The folding half of a steel access ladder needs rungs, three to each ladder.

- Sides: two steel angles, 38.1 x 38.1 x 3 mm. Their outward legs have inner faces 423.5 mm apart, and their front legs point toward each other.
- Room: the rung must stay behind the front legs, because the folded half lies with its front against the other half. Behind them the outward legs are 35 mm deep.
- Load: a climber with tools, 1,000 N, on any point of the rung.
- It is gripped by hand as well as stepped on.
- Outdoors at -25 to +40 °C, with no upkeep but paint.
- Yearly need: 600.

The load case is one boot at mid-span. The side angles are thin and twist easily, so I count the ends as free to turn: 1,000 N x 423.5 mm / 4 = 106 N m.

- **Diameter, 19 mm.** The stress is 106,000 / 679 mm³ = 156 MPa, less than half the yield of S355. A 16 mm rod would see 263 MPa.
- **Solid and round.** It is comfortable to grip, and it has no inside that could hold water and rust unseen.
- **Length, 423.5 mm.** It fits between the outward legs and is welded to them. It also lies against the backs of the front legs, so nothing stands proud when the ladder is folded. At 19 mm it takes up little more than half of the 35 mm depth there.

The rung is a plain sawn length with no holes or machined ends, painted after welding.

The part in build123d (millimetres):

```python
"""Lower rung."""

from build123d import *

IN = 25.4
PL5 = 4.76
LIGHT_WALL = 3  # side angles of the ladder
LADDER_W = 440
RUNG_D = 0.75 * IN
KNUCKLE_PLAY = 0.5
LOWER_W = LADDER_W - 2 * (PL5 + KNUCKLE_PLAY)
CUT = Mode.SUBTRACT
d = RUNG_D
bore = 0
length = LOWER_W - 2 * LIGHT_WALL

with BuildPart() as p:
    with BuildSketch():
        Circle(d / 2)
        if bore:
            Circle(bore / 2, mode=CUT)
    extrude(amount=length)

result = p.part
```
